- Holds a scanning lidar and two ultrasonic sensors at the front of a mobile robot, above its computer.
- Datum: the lidar's foot plane, on the lidar's axis; y rearward, z up.
- Lidar: 230 g, foot 60 x 60, M3 threads at 46 x 46, screwed from below.
- Ultrasonic sensors: faces at y −59, x ±12.5, z 13, looking forward. Their rubber sleeves snap into 14 mm holes in 3 mm sheet.
- Chassis walls: inner faces at x ±100, with 3.4 holes at y ±13, z −30.
- The computer's top is at z −9; it is 146 wide between the walls, with a foot 174 wide. The bridge under it is at z −47.
- The lidar must not shake as the robot crosses 10 mm sills.
- 200 a year, indoors.

Three sensors must keep their places relative to each other, so one folded sheet carries them all. The ultrasonic sleeves fix the thickness at 3, and DC01 folds well at that gauge. Zinc plating protects it.

The shelf bridges the computer as a channel 199.3 wide, with legs 46 deep that end 1 above the bridge below. Its underside clears the computer by 6. The legs are 42 wide and have M3 threads, so the screws go in from outside the walls, where a driver reaches. A channel 200 wide would have no play: the walls are 200 apart too, and their paint takes up to 0.2 of that. So its width over the legs is 199.3 ±0.3, which leaves at least 0.2 of play; the screws then draw the legs out to the walls.

The top widens to a 70 x 70 pad under the lidar's 60 x 60 foot. From the pad a tongue 48 wide runs forward and turns up to z 26 for the ultrasonic sensors. Their 14 mm holes are drilled after folding.

The lidar weighs only 2.3 N, so stiffness matters here rather than strength. The folded legs hold both ends of the span.

CAD program (OpenSCAD, mm):

```openscad
// Lidar shelf. z = 0 is its top; the flange in front holds the ultrasonic sensors.

$fn = 96;
eps = 0.01;

SIDES = [1, -1];  // left (+x), right (-x)
CLEAR_3 = 3.4;  // ISO 273 clearance hole
LENGTH = 680;
FRONT = -LENGTH / 2;
SONAR_X = 12.5;
SONAR_Z = 159;
// the sensors stand on the chassis, so the robot's outer cover lifts off past them
SONAR_Y = FRONT + 6;
SONAR_D = 14;
SONAR_FLANGE = [48, 26];
PLATE = 3;
WALL_X = 100;
CASTER_H = 96;
BRIDGE_TOP = CASTER_H + PLATE;
LIDAR_Y = -275;
LIDAR_HOLES = 46;
SHELF_Z = 146;
SHELF_W = 70;
SHELF_T = 3;
SHELF_SCREW_Z = 116;
SHELF_SCREW_PITCH = 26;
SHELF_LEG_W = 42;
SHELF_PLAY = 0.7;  // between the walls, for their paint and a folding tolerance of ±0.3

low = BRIDGE_TOP + 1 - SHELF_Z;
front = SONAR_Y - LIDAR_Y;
width = SONAR_FLANGE[0];
high = SONAR_FLANGE[1];
leg_x = WALL_X - SHELF_PLAY / 2;

module rounded(w, h, r) {
    offset(r) square([w - 2 * r, h - 2 * r], center = true);
}

// The section of a sheet folded around the inside of a shape: t thick, with inside radius r.
module strip(t, r) {
    difference() {
        offset(r + t) offset(delta = -r - t) children();
        offset(r) offset(delta = -r - t) children();
    }
}

// Extrudes a section drawn in x and z.
module along_y(length) {
    rotate([90, 0, 0]) linear_extrude(length, center = true) children();
}

// Extrudes a section drawn in y and z.
module along_x(length) {
    rotate([90, 0, 90]) linear_extrude(length, center = true) children();
}

module legs() {
    along_y(SHELF_LEG_W)
        intersection() {
            translate([-leg_x, low]) square([2 * leg_x, -low]);
            strip(SHELF_T, SHELF_T)
                translate([-leg_x, 2 * low]) square([2 * leg_x, -2 * low]);
        }
}

module flange() {
    along_x(width)
        translate([front, -SHELF_T])
            intersection() {
                square([-front, high + SHELF_T]);
                strip(SHELF_T, SHELF_T)
                    square([-2 * front, 2 * (high + SHELF_T)]);
            }
}

difference() {
    union() {
        legs();
        translate([0, 0, -SHELF_T])
            linear_extrude(SHELF_T) rounded(SHELF_W, SHELF_W, 5);
        flange();
    }

    // lidar screws
    for (s = SIDES, e = SIDES)
        translate([s * LIDAR_HOLES / 2, e * LIDAR_HOLES / 2, -SHELF_T - eps])
            cylinder(d = CLEAR_3, h = SHELF_T + 2 * eps);

    // wall screws
    for (e = SIDES)
        translate([-WALL_X, e * SHELF_SCREW_PITCH / 2, SHELF_SCREW_Z - SHELF_Z])
            rotate([0, 90, 0]) cylinder(d = 3, h = 2 * WALL_X);

    // ultrasonic sensors
    for (s = SIDES)
        translate([s * SONAR_X, front - eps, SONAR_Z - SHELF_Z])
            rotate([-90, 0, 0]) cylinder(d = SONAR_D, h = SHELF_T + 2 * eps);
}
```
